- Closes the top of a laboratory oven's sheet-metal shell, above the chamber's lagging.
- Datum, mm: x from the oven's centre, y back from its front, z from the floor.
- Front frame: its top sheet ends at y 140, with its upper face at z 1,500. A stiffener runs under this seam, y 126 to 158, top face z 1,498.5.
- Side walls: outer faces x ±335. Their top flanges, 22 wide, lie at z 1,498.5 from y 140 to 667.5. Their rear flanges, also 22 wide, face y 667.5.
- Rear cover: lies flat against y 667.5, up to z 1,498.
- Lagging: top at z 1,462.
- Someone may lean on the middle with 100 N. Spills are wiped off with 70% ethanol.
- 300 ovens a year, one each.

Three edges of the roof already have support: the side walls' flanges left and right, and the stiffener in front. These edges stay plain and are welded down, flush with the walls and the frame. Only the rear edge is free, so it alone is folded, 22 mm down. The fold keeps that edge straight and backs the rear cover. It spans x ±311, which leaves 2 mm to each side wall's rear flange.

The sheet is DC01, laser cut to 670 x about 547 mm, folded to 670 x 527.5 mm, and powder coated after welding. It is 1.5 mm thick, so its top comes level with the frame at z 1,500.

Leaned on in the middle, it sags about 0.15 x 100 x 527² / (206,000 x 1.5³) = 6 mm. The lagging lies 36 mm below, so it is not touched. There are no holes, but without sealant a spill on top would get in at two edges: along the front seam, and at the rear through the fold's two bend reliefs. These are notches 1.5 mm wide and 4.5 mm deep, just outside x ±311, with no flange under them. So the reliefs are filled flush with neutral-curing silicone sealant, which stands wiping with 70% ethanol. The front seam is butted and leaves no gap to fill, so a thin band of the same sealant, about 10 mm wide, is smoothed over its whole length. The sealant goes on after coating, because powder doesn't stick to silicone.

The part in build123d (millimetres):

```python
"""Roof. x and y are the oven's; z is from the roof's own top face, which lies 1,500 above the floor."""

from collections import namedtuple
from build123d import *

HALF = 335
DEPTH = 669
T = 1.5
BACK = DEPTH - T
FLANGE = 22
SEAM_Y = 140
WAY = {sign + name: Vector(*[float(sign + "1") * (name == n) for n in "xyz"]) for sign in "+-" for name in "xyz"}
CUT, BOTH = Mode.SUBTRACT, (-1, 1)
Flange = namedtuple("Flange", "way leg lip span", defaults=(None, 0, None))  # a lip turns inward, or outward if negative


def block(x, y, z, mode=Mode.ADD):
    with Locations((min(x), min(y), min(z))):
        Box(*[abs(b - a) for a, b in (x, y, z)], align=Align.MIN, mode=mode)


def span(half):
    return -half, half


def folded(web, x, y, z, *flanges, t=T):
    """Sheet on the `web` face of a box, with flanges on its other faces; the inside radius is t."""
    box = dict(x=x, y=y, z=z)
    full = [f.way for f in flanges if not f.span]

    def inset(way, by):
        return box[way[1]][1] - by if way[0] == "+" else box[way[1]][0] + by

    def band(way, a, b):
        return {way[1]: (inset(way, a), inset(way, b))}

    with BuildPart() as sheet:
        block(**box | band(web, 0, t))
        for way, leg, lip, part in flanges:
            along, = set("xyz") - {web[1], way[1]}
            leg = leg or box[web[1]][1] - box[web[1]][0]
            ends = part or [inset(s + along, 2 * t * (s + along in full)) for s in "-+"]
            block(**box | band(web, 0, t) | band(way, 0, 2 * t) | ({along: part} if part else {}), mode=CUT)
            for end, s in zip(part or (), BOTH):  # bend reliefs
                block(**box | band(way, 0, 3 * t) | {along: (end, end + s * t)}, mode=CUT)
            corner = {web[1]: inset(web, 0), way[1]: inset(way, 0), along: ends[0]}
            top = [(0, leg, 0), (-t, leg, 0)]
            if lip > 0:
                top = [(0, leg, 2 * t), (-lip, leg, 0), (-lip, leg - t, 0), (-t, leg - t, t)]
            if lip < 0:
                top = [(0, leg - t, t), (-lip, leg - t, 0), (-lip, leg, 0), (-t, leg, 2 * t)]
            outline = [(-3 * t, 0, 0), (0, 0, 2 * t), *top, (-t, t, t), (-3 * t, t, 0)]
            with BuildSketch(Plane([corner[n] for n in "xyz"], WAY[way], WAY[web].cross(WAY[way]))):
                add(rounded(outline))
            extrude(amount=ends[1] - ends[0], dir=WAY["+" + along])
            if not part:  # closed corners: one flange laps the other's edge
                wide = [inset(s + along, (t + 0.2) * (s + along in full and way[1] > along)) for s in "-+"]
                block(**band(web, 2 * t, leg - 2 * t * bool(lip)) | band(way, 0, t) | {along: wide})
    return sheet.part


def rounded(outline):
    """A polygon of (u, v, corner radius)."""
    with BuildSketch() as sketch:
        Polygon(*[p[:2] for p in outline], align=None)
        for u, v, r in outline:
            if r:
                fillet(sketch.vertices().sort_by_distance((u, v, 0))[0], r)
    return sketch.sketch


# Silicone sealant, not drawn, fills the bend reliefs and covers the front seam after coating
result = folded('+z', span(HALF), (SEAM_Y, BACK), (-FLANGE, 0), Flange('+y', span=span(HALF - FLANGE - 2)))
```
